Each finger and thumb of a pair of robot hands gets a hard, flat nail on the back of its tip. It should be replaceable, since it will be scraped along tables.

- It lies on a flat nylon seat, 13.1 mm long up to the tip. The fingertip is 9 mm wide at its end and about 14 mm wide 3 mm further back.
- The nylon under the seat thins toward the tip: at least 7.5 mm is left 9.5 mm from the end, but only about 4 mm is left 5 mm from the end.
- One nail must fit fingers and thumbs.
- Nothing may stand above its outer face.
- 160 a year, for dry rooms.

To be replaceable it is screwed, not bonded, and one screw is enough for so small a plate. A 2 x 7 mm thread-forming screw reaches 5.8 mm below a 1.2 mm nail. Near the tip it would break through, so its hole lies 9.5 mm from the end, where the nylon is at least 7.5 mm deep.

The head must not stand out. A 90° countersink 3.6 mm across is 0.7 mm deep and leaves 0.5 mm of the 1.2 mm under it.

The outline is 10 x 13 mm with 2 mm corners, which fill the seat's length and bring the plate in where the tip narrows. I sinter it in PA12: it can fill gaps in a build of other nylon parts, so 160 a year need no tool.

The model, in build123d:

```python
"""Nail. Y = 0 is its end at the tip. It lies outer face down: the face on the seat is at Z = 0, the outer face at Z = -1.2."""

from build123d import *

FORM_CLEAR = 2.2
FORM_HEAD = 3.6
NAIL_W, NAIL_L, NAIL_T, NAIL_SCREW_Y = 10, 13, 1.2, -9.5

with BuildPart() as nail:
    with BuildSketch() as outline:
        Rectangle(NAIL_W, NAIL_L, align=(Align.CENTER, Align.MAX))
        fillet(outline.vertices(), 2)
    extrude(amount=-NAIL_T)
    with Locations(Location((0, NAIL_SCREW_Y, -NAIL_T), (180, 0, 0))):
        CounterSinkHole(FORM_CLEAR / 2, FORM_HEAD / 2, counter_sink_angle=90)

result = nail.part
```
